Two floor wheels stand side by side on each corner of a camera dolly. Their common axle has to meet these points, counted from its middle:

- It passes through an aluminium fork block 64 mm wide and, at its centre, an upright steel leg 25 mm across. Both have 18 mm bores, and the axle ties them together without turning.
- Each wheel runs on two bearings of 15 mm bore. With the sleeve between them they fill 42 to 78 mm on either side.
- An end cap, drilled for an M8 countersunk screw, must clamp the bearings' inner rings on each side.
- One corner carries up to 2 kN. On uneven ground a single wheel may take all of it, at 60 mm from the middle.
- Wet floors, sand and mud.
- 200 a year.

The worst case is one wheel carrying the whole corner. At the step to the bearing journal the lever is 18 mm: 2,000 x 18 / 331 mm³ = 109 MPa in the 15 mm section. At the fork's edge it is 28 mm, and the 18 mm section sees about 97 MPa. Stainless 303 stands both, needs no plating in mud and turns well from bar.

The middle is 18.04 mm across, so it presses into the 18 mm bores of fork and leg and can neither turn nor creep. Short tapers at its ends start the press. The steps at 42 mm are the seats for the inner bearings.

The axle is 155.6 mm long and ends 0.2 mm inside the outer bearings' faces. The caps therefore press on the inner rings and not on the axle. Each end has an M8 thread 17 mm deep for the cap's screw.

The part in CadQuery (millimetres):

```python
"""Wheel axle."""

import cadquery as cq

WHEEL_W = 36
WHEEL_Y = 42
PITCH = {3: 0.5, 4: 0.7, 5: 0.8, 6: 1, 8: 1.25, 10: 1.5, 12: 1.75}
TIGHT = 0.005  # interference on the radius of a bearing's k5 journal


def to_side(points, side):
    return [(x, side * y) for x, y in points]


def tapped(body, face, d, depth):
    body = body.faces(face).workplane().hole(d, depth)
    return body.faces(face).workplane().hole(round(d - PITCH[d] + 0.01, 1), depth + 2 * PITCH[d])


end = WHEEL_Y + WHEEL_W - 0.2
half = [(0, end), (7, end), (7.5 + TIGHT, end - 0.5), (7.5 + TIGHT, WHEEL_Y), (8.5, WHEEL_Y), (9.02, WHEEL_Y - 0.5)]
part = (
    cq.Workplane("XZ")
    .polyline(half + to_side(half, -1)[::-1])
    .close()
    .revolve(360, (0, 0), (0, 1))
)
part = tapped(part, ">Z", 8, 17)
part = tapped(part, "<Z", 8, 17)

result = part
```
